An aircraft's tail comes off at a joint in its boom, a 12 mm carbon tube. The tube slides into a socket on the pod, and a ring nut draws it home. Your part stays on the tube, gives the nut something to pull on, and lets the tail go in one way up only.

Datum: the socket's rear end face. The socket is 12.1 mm inside and 15.6 mm outside at its end, with one slot 4.1 mm wide running 6.2 mm forward from that face. The nut has an M17 x 1 thread, 15.9 mm at its crests, which must pass over your part from behind. Its rear lip is 3.5 mm thick with a 14 mm bore.

An electrical connector inside the tube touches when 4.2 mm of travel is left, and must already be lined up. Loads: 50 N pulling aft, and 1.5 N m of twist from a knock on the tailplane. We build 40 a year.

The nut and the slot settle most diameters. A flange of 15.6 mm passes the nut's thread and still overlaps its 14 mm lip. It is 2.5 mm thick, and 50 N on that ring is 1.3 MPa. Behind it a 13.8 mm neck fills the lip's bore and lengthens the glue joint on the tube.

Ahead of the flange stands one dog, 4 mm wide and 6 mm long. The length adds up: 4.2 mm for the connector's travel, 0.8 mm of chamfer, and 1 mm of full engagement before the pins meet. At a radius of 6.9 mm the twist gives 217 N, or 31 MPa of shear on the dog's 7 mm² root. Bending loads the root harder. Centred on the 5.2 mm of flank behind the chamfer, the force has a lever of 2.6 mm, and the root's section modulus is 1.75 x 4²/6 = 4.7 mm³. That makes 120 MPa, half the 240 MPa yield of 6061-T6 aluminium, so the dog holds.

It is turned and bored from bar, then milled so that only the dog remains of the front rim. A 1.6 mm cross hole opposite the dog takes a dowel, which sets the ferrule's angle on the tube.

CAD program (CadQuery, mm):

```python
"""Boom ferrule."""

import cadquery as cq

BOND = 0.1  # glue line
SOCKET_BORE = 12.1
DOWEL_D = 1.5
FERRULE_D, FERRULE_T, FERRULE_NECK, FERRULE_LENGTH, FERRULE_DOWEL = 15.6, 2.5, 13.8, 6, 4.1
DOG_W, DOG_H, DOG_LEAD = 4, 6, 0.8  # one dog, so the tail fits one way only; it is 1 mm into its slot, past the chamfer, when the pins meet
NUT_D = 20
LEAD_IN = 0.3


def turned(*profile):
    """Feature: a profile of (diameter, z), revolved."""
    return cq.Workplane("XZ").polyline([(d / 2, z) for d, z in profile]).close().revolve(360, (0, 0, 0), (0, 1, 0))


ferrule = turned(
    (SOCKET_BORE, -DOG_H),
    (FERRULE_D, -DOG_H),
    (FERRULE_D, FERRULE_T),
    (FERRULE_NECK, FERRULE_T),
    (FERRULE_NECK, FERRULE_LENGTH - LEAD_IN),
    (FERRULE_NECK - 2 * LEAD_IN, FERRULE_LENGTH),
    (SOCKET_BORE, FERRULE_LENGTH),
)

# all round the dog
dog = cq.Workplane("XY").box(NUT_D, DOG_W, DOG_H, centered=(False, True, False))
around = cq.Workplane("XY").box(NUT_D, NUT_D, DOG_H, centered=(True, True, False)).cut(dog)
ferrule = ferrule.cut(around.translate((0, 0, -DOG_H)))
ferrule = ferrule.faces("<Z").edges("|X").chamfer(DOG_LEAD)

# dowel hole, through the -x wall only
dowel = cq.Workplane("YZ", origin=(0, 0, FERRULE_DOWEL)).circle((DOWEL_D + BOND) / 2).extrude(-FERRULE_D)
ferrule = ferrule.cut(dowel)

result = ferrule
```
